A punch tool slides up and down in a hardened sleeve and must not turn. This part stands in the sleeve's bore and runs in the tool's keyway.

Take the axis of its mounting hole as datum; the hole runs radially out from the bore.
- Bore: 85.75 mm across; its mouth is 8.5 mm above the datum, and the part must stay below it.
- Mounting hole: 8 H6 with two flats 6.5 mm apart, parallel to the bore's axis. It ends 57 mm from that axis.
- Fitting: only from inside the bore, with a drift through an 8.5 mm hole opposite.
- Keyway: 10 H7 wide, 4 mm deep; play 0.05 mm at most.
- Load: 1 kN sideways on either flank, reversing, in oil mist.
- Need: 400 a year.

Sliding wear and a reversing 1 kN call for a hard part that can't work loose. O1 tool steel is turned for the shank, milled for the head and flats, then hardened and ground.

The head is 9.98 mm wide and 14 mm long with round ends, so it stops 1.5 mm short of the mouth. Its flanks stand 3 mm into the keyway. Its back is coned at the slope of the bore's wall beside the hole, so both sides bed there.

The shank is 8.025 mm across with flats 6.52 mm apart. That makes a press fit in the hole, and the flats keep the head upright. A tapered tip starts it. At 14 mm long it ends just inside the hole.

A neck 6.3 mm across lets the wheel grind right up to the head. It is also the weakest section: 1 kN at 3 mm gives 3,000 / 24.5 = 122 MPa in bending, which the hardened steel takes easily.

CAD program (FreeCAD, mm):

```python
"""Key: Z is the mounting hole's axis and points into the bore, X runs along the bore; z = 0 is where the flanks meet the bore's wall."""

import FreeCAD as App
import Part
from FreeCAD import Vector

GUIDE_D, KEYWAY_W = 3.375 * 25.4, 10  # the 3-3/8 in punch guide and its keyway
BORE_D = GUIDE_D + 0.025  # running play, even on a guide of full size
EDGE = 0.5
KEY_W, KEY_L, KEY_T = KEYWAY_W - 0.02, 14, 3  # runs in the punch guide's keyway
KEY_HOLE_D, KEY_HOLE_AF = 8, 6.5  # two flats hold the key parallel to the bore's axis
SHANK_D, SHANK_AF, SHANK_L = KEY_HOLE_D + 0.025, KEY_HOLE_AF + 0.02, 14  # press fit
TIP_L, TIP_DROP = 2, 0.9  # its lead-in
NECK_D, NECK_W = KEY_HOLE_AF - 0.2, 1.5  # grinding relief under the head
BACK_SLOPE = (KEY_W + KEY_HOLE_AF) / 2 / BORE_D  # the head's back is coned to bed on the curved wall


def key_back(radius):
    return (radius - KEY_W / 2) * BACK_SLOPE


shank, neck = SHANK_D / 2, NECK_D / 2

# head, with stock below for the coned back
x, y, z = (KEY_L - KEY_W) / 2, KEY_W / 2, -NECK_W / 2
slot = Part.Wire([
    Part.LineSegment(Vector(-x, -y, z), Vector(x, -y, z)).toShape(),
    Part.Arc(Vector(x, -y, z), Vector(KEY_L / 2, 0, z), Vector(x, y, z)).toShape(),
    Part.LineSegment(Vector(x, y, z), Vector(-x, y, z)).toShape(),
    Part.Arc(Vector(-x, y, z), Vector(-KEY_L / 2, 0, z), Vector(-x, -y, z)).toShape(),
])
key = Part.Face(slot).extrude(Vector(0, 0, KEY_T - z))
key = key.makeChamfer(EDGE, [e for e in key.Edges if e.CenterOfMass.z > KEY_T - 0.01])

# shank between its flats
key = key.fuse(Part.makeBox(KEY_W, SHANK_AF, SHANK_L, Vector(-KEY_W / 2, -SHANK_AF / 2, -SHANK_L)))

# turned outline: lead-in, shank, neck and coned back
outline = [(0, KEY_T), (0, -SHANK_L), (shank - TIP_DROP, -SHANK_L), (shank, TIP_L - SHANK_L), (shank, -NECK_W),
           (neck, -NECK_W), (neck, key_back(neck)), (KEY_L, key_back(KEY_L)), (KEY_L, KEY_T), (0, KEY_T)]
profile = Part.Face(Part.makePolygon([Vector(0, r, h) for r, h in outline]))
turned = profile.revolve(Vector(0, 0, 0), Vector(0, 0, 1), 360)

result = key.common(turned).removeSplitter()
Part.show(result)
```
